One key has to lock both the flap and the plug of a car charger, and this lever passes the movement on. Datum: pivot axis on the socket casing's back; x toward the free end, y up, z rearward, mm. All positions are as locked.

- Pivot post: 6.4 across, 11.6 long, with a 9 mm washer on its end.
- Lock cam: 16 wide, presses down at x 40, y 5.5, z 4.5–6.5. When it turns away, the lever swings up 5°.
- Flap bolt: 3 thick at x 69.5, with a rear-facing notch from y 1.9 to 5.5, z −21 to −16.5.
- Plug latch: top edge at y −5.9, x 54–65.5. It must be blocked; allow 100 N upward.
- Latch spring: 5 across, x 59, z 8, top at y −4.7.
- Plug bolt: 3 thick at x 26, rises to y −2.3 when unlocked.

Dry side, −30 to 50 °C; 20,000 a year.

Blocked by the latch, the lever bends over the cam: 100 N × 20 mm = 2,000 N mm. A channel 11 mm high and 11.3 mm deep, with walls of about 2.4 mm, sees roughly 10 MPa there. Glass-filled nylon carries that easily and stays stiff, and it moulds in a plain two-part tool, parted at the flat back.

The lower edge stands 0.4 mm over the latch, so the latch can hardly start to move. A rib between the two pockets lies under the cam.

At the free end a tongue reaches forward into the flap bolt's notch, backed by a rib because it is long and thin. At 69.5 mm from the pivot, 5° moves that bolt about 6 mm.

Two notches in the lower edge finish it: a 0.9 mm seat that locates the spring, and a 1.2 mm relief for the rising plug bolt. The pivot hole is 6.65 mm.

CAD program (CadQuery, mm):

```python
"""Lock lever. The lock's cam presses it down: it shoots the flap's bolt and stands over the plug latch.

Drawn from the socket's axis: X runs from the free end toward the pivot, Y up, Z forward.
The brief's datum lies at (26, 48.5, -41.5); its x and z run the other way.
"""

import cadquery as cq

DRAFT = 0.6
SPRING_D = 5
CATCH_X = (-45, -42)
WELL_RIM = -39
CASE = 2.5
BOX_BACK = WELL_RIM - CASE
PLUG_BOLT, FLAP_BOLT = (0, 15.4, WELL_RIM - 10), (sum(CATCH_X) / 2, 32, -22)  # their tips
BOLT_T = 3
BOLT_NOTCH = (18.4, 22)
ARM_Z = (PLUG_BOLT[2] - 2, PLUG_BOLT[2] + 1)
LEVER_Y = (43, 54)
LEVER_Z = (-53, BOX_BACK - 0.2)
PIVOT_D = 6.4
PIVOT = (26, sum(LEVER_Y) / 2)
LATCH_SPRING_AT, LATCH_SPRING_L = (-33, 30.8, sum(ARM_Z) / 2), 13
THROUGH = (LEVER_Z[1], LEVER_Z[0] - 1)  # from the lever's front out past its flat back


def about(size, middle=0):
    return middle - size / 2, middle + size / 2


def grown(span, by):
    return span[0] - by, span[1] + by


def block(xs, ys, zs, r=0):
    """The oblong at the first level, narrowing toward the second."""
    outline = cq.Sketch().rect(xs[1] - xs[0], ys[1] - ys[0])
    if r:
        outline = outline.vertices().fillet(r).reset()
    return (
        cq.Workplane("XY", origin=(sum(xs) / 2, sum(ys) / 2, zs[0]))
        .placeSketch(outline)
        .extrude(zs[1] - zs[0], taper=DRAFT)
    )


tip, (x, y, _) = about(6, FLAP_BOLT[0]), LATCH_SPRING_AT

lever = block((tip[0], PIVOT[0] + 5.5), LEVER_Y, LEVER_Z, 1)
for xs in ((tip[1], -16), (-14, PIVOT[0] - 5.5)):
    lever = lever.cut(block(xs, grown(LEVER_Y, -2.4), (LEVER_Z[1], LEVER_Z[0] + CASE), 0.5))

# tongue in the bolt's notch, and its rib
lever = lever.union(
    block(grown(tip, -0.5), about(3.4, FLAP_BOLT[1] + BOLT_NOTCH[1] - 1.4), (LEVER_Z[0], FLAP_BOLT[2] + 1))
)
lever = lever.union(block(about(2, FLAP_BOLT[0]), grown(LEVER_Y, -1), (LEVER_Z[1], FLAP_BOLT[2] - 8)))

lever = lever.cut(block(about(SPRING_D + 0.6, x), (y, y + LATCH_SPRING_L + 0.1), THROUGH))  # seat of the spring
lever = lever.cut(block(about(BOLT_T + 2, PLUG_BOLT[0]), about(2.4, LEVER_Y[0]), THROUGH))  # clears the head of the lifted plug bolt

pivot_hole = (
    cq.Workplane("XY", origin=(*PIVOT, THROUGH[0]))
    .circle((PIVOT_D + 0.25) / 2)
    .extrude(THROUGH[1] - THROUGH[0], taper=DRAFT)
)
lever = lever.cut(pivot_hole)

result = lever
```
